Four plain wheels let a crew push a 3.1 t transformer at walking pace along rails 820 apart, outdoors between -45 and +40 °C; 2,000 are needed a year. Each carries 7.7 kN and turns on a greased steel axle of 23.8 mm, 60 above the rail, between two spacers of 30 outside diameter whose ends stand 47 apart. The wheel sits in a box 130 square and can be turned by 90° in it, so it may reach no more than 65 from its axle.

At walking pace, 7.7 kN needs no separate bearing. The bore bears on the axle over 44 of its length, so the pressure is 7700 / (23.8 x 44) = 7.4 MPa, which cast iron takes on greased steel.

The wheel is sand-cast as a solid disc. The chuck holds it by its rim while the bore is cut, and the tread is then turned on a mandrel in that bore, so that they run true to each other. The axle's height fixes the diameter at 120, and that leaves 5 to the box in front and behind. The width of 46 leaves 0.5 at each spacer: the wheel stays on its line and still turns freely. The bore is 24, with 0.2 of play for the grease.

Chamfers of 3 take the brittle corners off the tread and leave 40 of it flat on the rail. The bore's edges have chamfers of 1.

The part in CadQuery (millimetres):

```python
"""Roller."""

import cadquery as cq

ROLLER_D = 120
ROLLER_W = 46
ROLLER_BORE = 24
ROLLER_CHAMFER = 3


def flat_seal(bore, outside, thickness):
    """A plain ring about its middle plane, here the wheel's body; z runs along the axle."""
    return (
        cq.Workplane("XY", origin=(0, 0, -thickness / 2))
        .circle(outside / 2)
        .circle(bore / 2)
        .extrude(thickness)
    )


result = (
    flat_seal(ROLLER_BORE, ROLLER_D, ROLLER_W)
    .edges("%CIRCLE")
    .edges(cq.selectors.RadiusNthSelector(-1))
    .chamfer(ROLLER_CHAMFER)
    .edges("%CIRCLE")
    .edges(cq.selectors.RadiusNthSelector(0))
    .chamfer(1)
)
```
